Operators open the back of a furnace pyrometer by hand to focus it. A cap closes this opening and lets them check the aim while it is shut. Distances are from the floor of the well in which it sits.

- The well is 67 mm across and 20.5 mm deep, in an aluminium cover.
- The port in its floor is 32.5 mm across for 2.2 mm, with a lead-in cone, then M32 × 1.5 to 8 mm deep.
- Inside the port, a 38 mm collar lies 9.5 mm ahead of the floor.
- A 25 mm focusing knob stands 8 mm out behind the floor, and a 20 mm eyepiece up to 16.5 mm. Closing the cap must disturb neither.
- The sight window is glass, 25 × 2 mm.
- IP67 when closed; bare fingers, no tools.
- The instrument works in 180 °C surroundings, with water cooling.
- 1,000 a year.

One static seal here replaces sliding seals on both the knob and the eyepiece, so the cap is a hollow thimble that covers them. Its 26 mm bore clears the knob by 0.5 mm a side, and the glass stays 1 mm behind the eyepiece when that is fully out.

The cap is turned from brass, which does not gall in the cover's aluminium thread, and nickel plated. The grip is 33 mm across, leaving 17 mm all round for fingers, and its end lies flush with the well's rim.

A 37 mm brim stops on the well's floor. Ahead of it, a 30 mm neck carries an O-ring of 1.5 mm cord in a 1.25 mm gap, a squeeze of 17%. The thread starts 2.5 mm ahead of the brim and takes about two turns before the ring enters, so the cap is already straight when the seal begins to drag.

The glass is bonded from inside against a 1 mm lip with a 20 mm opening.

The model, in build123d:

```python
"""Rear cap. A thimble over knob and eyepiece; its greased thread takes two turns before the seal enters. The knurl is not drawn.

Z runs into the instrument from the grip's outer end; the well's floor is at z = 20.5 (CAP_SEAT).
"""

from build123d import *

EDGE = 0.5  # broken edge
SLIP = 0.1  # spigots and glass seats
COVER_L = 39
WELL_Z = -18.5  # the well's floor, from the cover's mounting face
CAP_M = 32
CAP_NECK = 30
CAP_NECK_L = 2.5
CAP_STUB = 7.5
GRIP_D, BRIM_D, BRIM_L, CAP_BORE, CAP_SEAT = 33, 37, 2, 26, WELL_Z + COVER_L
SIGHT_D, SIGHT_CLEAR, CAP_LIP = 25, 20, 1  # the cap's window
WINDOW_T = 2


def section(*corners):
    """Half section of a round piece: corners are (diameter, z) or (diameter, z, chamfer)."""
    with BuildSketch() as half:
        Polygon(*[(d / 2, z) for d, z, *_ in corners], align=None)
        for d, z, size in [c for c in corners if len(c) == 3]:
            chamfer(half.vertices().sort_by_distance((d / 2, z))[0], size)
    return Plane.XZ * half.sketch


brim, neck, end, pane = CAP_SEAT - BRIM_L, CAP_SEAT + CAP_NECK_L, CAP_SEAT + CAP_STUB, CAP_LIP + WINDOW_T
with BuildPart() as p:
    revolve(section((SIGHT_CLEAR, 0, 0.3), (GRIP_D, 0, 1), (GRIP_D, brim), (BRIM_D, brim, EDGE), (BRIM_D, CAP_SEAT), (CAP_NECK, CAP_SEAT),
                    (CAP_NECK, neck), (CAP_M, neck), (CAP_M, end, 1), (CAP_BORE, end, EDGE), (CAP_BORE, pane),
                    (SIGHT_D + SLIP, pane), (SIGHT_D + SLIP, CAP_LIP), (SIGHT_CLEAR, CAP_LIP)), Axis.Z)

result = p.part
```
